- Takes the pull from a one-way clutch and speeds up a salad spinner's basket through a pinion.
- Datum: axis of a fixed post, 6.0 to 6.1 mm radius; height 0 is the shoulder the gear turns on.
- Pinion: acetal, 24 teeth, module 1.5, 20° pressure angle, 45 mm away, teeth from 0 to +7.5. Ratio wanted: 1.5.
- Clutch: acetal, four sprung pawls inside the gear, from +2.55 upward. Their tips push clockwise, seen from above, at 15.8 mm from the axis, reach 22.9 mm radius when free, and must slip the other way. The clutch's hub starts at +2.15 and has a hexagonal bore, 16.5 mm across flats at its foot.
- Drum: rests on the gear's middle at +8.
- Wall round it at 30.9 mm radius.
- Housing below and drum above have 3.5 mm holes at 19.3 mm radius, for an assembly peg that passes through the gear too.
- Torque 1.04 N·m; 440 rpm.
- Water may drip in. 100,000 a year.

The ratio fixes 36 teeth and a pitch radius of 27 mm. The tooth force is 1,040 / 27 = 39 N, which bends a 7.5 mm wide tooth with about 9 MPa, so plastic will do. Since pinion and pawls are acetal, the gear is PA6: unlike plastics wear less on each other. PA6 swells in water, so the pair is cut for 0.3 mm of backlash; that still needs a soak test.

To save height, the clutch's ratchet lies inside the gear, above a 2 mm web. It has 24 teeth, 1.2 mm deep. Their steep faces lean over, so that a pushing pawl is drawn in, and their ramps let it slip back. Between ratchet and gear teeth 1.9 mm of wall remains.

A boss of 8.1 mm radius runs the full 8 mm, as a long bearing on the post and a seat for the drum. Four 3.5 mm holes in the web pass the peg and drain water.

The model, in CadQuery:

```python
"""Gear."""

from math import acos, asin, cos, degrees, pi, radians, sin, sqrt, tan
import cadquery as cq

WALL = 2
PLAY = 0.15
DRAINS = 4
PEG_D, PEG_AT = 3.5, 19.3  # drains in housing, gear and drum; in line, they take the peg that locks the wound drum for assembly
MODULE = 1.5
GEAR_TEETH = 36
BACKLASH = 0.3
PRESSURE_ANGLE = 20
GEAR_H = 8
POST_R = 6.1
RATCHET_TEETH, RATCHET_R, RATCHET_DEPTH, RATCHET_HOOK = 24, 23.2, 1.2, 0.3
PAWL_AT = 15.8
PAWL_TIP = 1.6
PAWL_REACH = sqrt(RATCHET_R ** 2 - (PAWL_AT + PAWL_TIP / 2) ** 2)


def polar(r, angle):
    return r * cos(radians(angle)), r * sin(radians(angle))


def filled(line, top):
    """All that lies within and above a line that runs outward and upward."""
    profile = [(0, line[0][1]), *line, (0, top)]
    return cq.Workplane("XZ").polyline(profile).close().revolve(360, (0, 0, 0), (0, 1, 0))


def gear_outline(teeth):
    pitch_r = MODULE * teeth / 2
    base_r, root_r, tip_r = pitch_r * cos(radians(PRESSURE_ANGLE)), pitch_r - 1.25 * MODULE, pitch_r + MODULE

    def involute(r):
        angle = acos(min(base_r / r, 1))
        return tan(angle) - angle

    def flank(side, middle):
        half = (pi * MODULE - BACKLASH) / (4 * pitch_r) + involute(pitch_r)
        return [polar(r, middle + side * degrees(half - involute(r))) for r in (root_r, pitch_r, tip_r)]

    step = 360 / teeth
    wheel = cq.Workplane("XY").moveTo(*flank(-1, 0)[0])
    for k in range(teeth):
        rising, falling = flank(-1, k * step), flank(1, k * step)
        wheel = (
            wheel.threePointArc(rising[1], rising[2])
            .lineTo(*falling[2])
            .threePointArc(falling[1], falling[0])
            .threePointArc(polar(root_r, (k + 0.5) * step), flank(-1, (k + 1) * step)[0])
        )
    return wheel.close()


crest_r = RATCHET_R - RATCHET_DEPTH
crest = -degrees(asin((PAWL_REACH - RATCHET_HOOK) / crest_r))  # the steep faces lean over and draw the pawls in
root = -degrees(asin(PAWL_REACH / RATCHET_R))
ratchet = [polar(r, k * 360 / RATCHET_TEETH + angle) for k in range(RATCHET_TEETH)
           for r, angle in ((crest_r, crest - 1.5), (crest_r, crest), (RATCHET_R, root), (RATCHET_R, root + 2))]

recess = cq.Workplane("XY", origin=(0, 0, WALL)).polyline(ratchet).close().extrude(GEAR_H - WALL)
drains = cq.Workplane("XY").polarArray(PEG_AT, 0, 360, DRAINS).circle(PEG_D / 2).extrude(WALL)

gear = (
    gear_outline(GEAR_TEETH)
    .extrude(GEAR_H)
    .cut(recess)
    .union(filled([(POST_R + WALL, WALL), (POST_R + WALL - 0.1, GEAR_H)], GEAR_H))
    .cut(filled([(POST_R + PLAY, 0), (POST_R + PLAY - 0.08, GEAR_H)], GEAR_H))
    .cut(drains)
)

result = gear
```
